- Holds the free ends of two thin side plates parallel, so that bearings run true between them in a finger of a hand exoskeleton.
- The plates' inner faces are 9.2 mm apart, set by a rail at their other end. Each plate is 2.2 mm thick.
- On the common axis each plate has a 2.1 mm hole, and an M2 × 6 pan-head screw enters from outside.
- A part turning about the finger joint sweeps below. The axis lies 40.4 mm from that joint, and anything beyond 37 mm from it is free.
- Load: the clamping of the two screws.
- 600 a year, used indoors.

The length must equal the rail's width, 9.2 mm, or tightening the screws would bend the plates and pinch the bearings. So this is a turned piece with both ends faced square.

Each screw has 6 − 2.2 = 3.8 mm left inside. Two of them fill 7.6 of the 9.2 mm and stay 1.6 mm apart, so one M2 bore right through serves both.

A diameter of 4.2 mm leaves a 1.1 mm wall round the thread and reaches down to 38.3 mm from the joint, clear of the moving part. Brass taps cleanly at M2 and carries the clamping easily. The rims are bevelled. A groove 0.5 mm wide and 0.25 mm deep runs round the middle.

The model, in build123d:

```python
"""Tip spacer."""

from build123d import *

FOLLOWER_W = 9.2
SPACER_D = 4.2
SPACER_GROOVE = (0.5, 0.25)  # width and depth of the groove round the middle of each tip spacer


def turned(*profile):
    """A round piece about z from its (radius, z) corners."""
    with BuildPart() as part:
        with BuildSketch(Plane.XZ):
            Polygon(*profile, align=None)
        revolve(axis=Axis.Z)
    return part.part


def tube_profile(d, bore, length):
    return [(bore / 2, 0), (d / 2 - 0.2, 0), (d / 2, 0.3), (d / 2, length - 0.3), (d / 2 - 0.2, length), (bore / 2, length)]


def washer(bore, d, t):
    return turned((bore / 2, 0), (d / 2, 0), (d / 2, t), (bore / 2, t))


width, depth = SPACER_GROOVE
with BuildPart() as spacer:
    add(turned(*tube_profile(SPACER_D, 2, FOLLOWER_W)))
    add(Pos(0, 0, (FOLLOWER_W - width) / 2) * washer(SPACER_D - 2 * depth, SPACER_D + 1, width), mode=Mode.SUBTRACT)

result = spacer.part
```
